- Raises the power receptacle of a servo motor off its flat top, and closes the lead opening behind it.
- Datum: receptacle axis on the motor's top; distances to the rear are positive.
- Below: a flat 40.4 mm wide, and 44 wide from 34 on, with M3 threads at ±14.7 both ways. A lead channel 20 wide starts at 5 and runs into a window, up to 36 wide, that ends at 71.5. More M3 threads lie at ±16 across, at 38 and 70. At 74.8 a wall rises across the flat's end. An earth screw with a lug 8 mm wide stands 5.6 mm high at -11.5, 6.5 to one side; one of the leads starts there.
- Above: a 38 mm square receptacle base with four M3 holes at ±14.7. Its 28 mm barrel and solder cups reach 12 mm below the base.
- The base may lie at most 30 mm over the motor's top.
- Six leads, up to 2.2 mm thick, need slack inside so that the receptacle can be lifted for soldering.
- Both joints are sealed by rubber sheet, 1.2 mm thick below and 0.8 above when squeezed. Block and receptacle must be earthed through their seats.
- IP55; 6,000 a year.

Two openings have to be closed, so one A380 die casting does both: a hollow block 24 mm high, whose 2 mm foot runs on to 74.5 mm as a flat lead cover. That saves a joint between them.

Inside, the room is 34 mm square at the foot. The solder cups end 12.8 mm above the block's underside, and the leads loop round below and beside them. Walls are 3.2 mm, and 8 mm bosses in the corners carry the long screws that clamp receptacle and block together.

Round every screw hole stands a small stop, 5.2 mm across at its root. It is 1.2 mm high underneath and, under the receptacle, 0.8 on top. The stops pass through the rubber, set its squeeze, and stay free of paint, so that block and receptacle can be earthed through them. The sealing faces can then stay as cast, because the rubber takes up their unevenness.

CAD program (FreeCAD, mm):

```python
"""Connector block.

The origin is on the receptacle's axis, at the block's underside without its stops, 1.2 mm over the motor's top. Z is up and -Y is to the rear.
Names that end in _AT are distances behind the motor's mounting face; the receptacle's axis is at 93.
"""

import math
import FreeCAD as App
import Part
from FreeCAD import Vector

CORE_DRAFT = 1.5
POCKET_DRAFT = 3
CLEARANCE = {3: 3.4, 4: 4.5, 5: 5.5}
FLANGE_T = 10
FRAME_AT, FRAME_L = FLANGE_T, 117
FRAME_FINS = ((12, 13.8), (18.4, 20.2), (24.6, 26.4))
DECK_HALF = FRAME_FINS[1][1]
BRACKET_AT = FRAME_AT + FRAME_L
POWER_AT = 93
BASE_HOLES = 29.4
GASKET_FITTED = 0.8
BLOCK, BLOCK_H, BLOCK_WALL, BLOCK_BOSS_D, BLOCK_HOLE = 2 * DECK_HALF, 24, 3.2, 8, 29
LID_T, LID_END_AT, LID_HALF_FRONT, LID_HALF_REAR, LID_SCREW_X, LID_SCREWS_AT = 2, 167.5, 23, 21, 16, (131, 163)
LID_GASKET_FITTED = 1.2
STOP_D = 5.2


def lean(length, draft):
    return length * math.tan(math.radians(draft))


def core_pin(d, depth):
    """A tapered stop that stands on z = 0; d is its diameter at the root and depth its height."""
    return Part.makeCone(d / 2, d / 2 - lean(depth, CORE_DRAFT), depth)


def drafted_outline(corners, z):
    """The section at height z of a drafted body; corners are its (x, y, radius) at z = 0, counterclockwise."""
    inset = lean(z, CORE_DRAFT)
    arcs = []
    for i, (x, y, r) in enumerate(corners):
        p = Vector(x, y, z)
        before = Vector(corners[i - 1][0], corners[i - 1][1], z)
        after = Vector(*corners[(i + 1) % len(corners)][:2], z)
        d1, d2 = (p - before).normalize(), (after - p).normalize()
        n1, n2 = Vector(d1.y, -d1.x, 0), Vector(d2.y, -d2.x, 0)
        turn = 1 if d1.cross(d2).z > 0 else -1  # -1 at an inside corner
        center = p - (n1 + n2) * (turn * r / (1 + n1.dot(n2)))
        reach = turn * (r - turn * inset)
        middle = (n1 + n2).normalize()
        arcs.append((center + n1 * reach, center + middle * reach, center + n2 * reach))
    edges = []
    for i, arc in enumerate(arcs):
        edges.append(Part.LineSegment(arcs[i - 1][2], arc[0]).toShape())
        edges.append(Part.Arc(*arc).toShape())
    return Part.Wire(edges)


BASE_CORNERS = [(i * BASE_HOLES / 2, j * BASE_HOLES / 2) for i, j in ((1, 1), (-1, 1), (-1, -1), (1, -1))]
LID_HOLES = [(i * LID_SCREW_X, z) for z in LID_SCREWS_AT for i in (1, -1)]


def screwed_room(width, boss_d, z):
    """The hollow under a receptacle, between its four screw bosses: its section at height z."""
    inset = lean(z, CORE_DRAFT)
    r = 1.8
    boss = BASE_HOLES / 2
    near = width / 2 - r
    far = boss - math.sqrt((boss_d / 2 + r) ** 2 - (near - boss) ** 2)
    a = math.degrees(math.atan2(boss - far, boss - near))

    def arc(x, y, radius, start, end):
        angles = [math.radians(t) for t in (start, (start + end) / 2, end)]
        return [Vector(x + radius * math.cos(t), y + radius * math.sin(t), z) for t in angles]

    corner = [
        arc(near, far, r - inset, 0, a),
        arc(boss, boss, boss_d / 2 + inset, a - 180, -90 - a),
        arc(far, near, r - inset, 90 - a, 90),
    ]
    corners = []
    for i in range(4):
        turn = App.Rotation(Vector(0, 0, 1), 90 * i)
        corners.append([[turn.multVec(p) for p in points] for points in corner])
    edges = []
    for i, arcs in enumerate(corners):
        edges.append(Part.LineSegment(corners[i - 1][-1][2], arcs[0][0]).toShape())
        edges += [Part.Arc(*points).toShape() for points in arcs]
    return Part.Wire(edges)


BLOCK_LID_HOLES = [(x, POWER_AT - z) for x, z in LID_HOLES]


def lid_corners():
    neck, end, half = POWER_AT - BRACKET_AT, POWER_AT - LID_END_AT, BLOCK / 2
    side = [(half, half, 1), (half, neck, 0.8), (LID_HALF_FRONT, neck, 1.8), (LID_HALF_REAR, end, 1.5)]
    return side[::-1] + [(-x, y, r) for x, y, r in side]


def connector_block_casting():
    lid = lid_corners()
    casting = Part.makeLoft([drafted_outline(lid, 0), drafted_outline(lid, LID_T)], True, True)

    half = BLOCK / 2
    square = [(half, half, 1), (-half, half, 1), (-half, -half, 1), (half, -half, 1)]
    body = Part.makeLoft([drafted_outline(square, LID_T), drafted_outline(square, BLOCK_H)], True, True)
    body = body.makeFillet(0.3, [e for e in body.Edges if e.CenterOfMass.z > BLOCK_H - 0.01])
    casting = casting.fuse(body).removeSplitter()

    stops = []
    for x, y in BASE_CORNERS + BLOCK_LID_HOLES:
        stop = core_pin(STOP_D, LID_GASKET_FITTED).rotated(Vector(0, 0, 0), Vector(1, 0, 0), 180)
        stops.append(stop.translated(Vector(x, y, 0)))
    for x, y in BASE_CORNERS:
        stops.append(core_pin(STOP_D, GASKET_FITTED).translated(Vector(x, y, BLOCK_H)))
    casting = casting.fuse(stops).removeSplitter()

    width, depth = BLOCK - 2 * BLOCK_WALL, BLOCK_H - BLOCK_WALL
    room = Part.makeLoft([screwed_room(width, BLOCK_BOSS_D, z) for z in (0, depth)], True, True)
    casting = casting.cut(room)
    opening = Part.makeCone(BLOCK_HOLE / 2, BLOCK_HOLE / 2 + lean(BLOCK_WALL, POCKET_DRAFT), BLOCK_WALL, Vector(0, 0, depth))
    return casting.cut(opening)


block = connector_block_casting()
holes = [
    Part.makeCylinder(CLEARANCE[3] / 2, BLOCK_H + 10, Vector(x, y, -5))
    for x, y in BASE_CORNERS + BLOCK_LID_HOLES
]
block = block.cut(holes).removeSplitter()

result = block
Part.show(result)
```
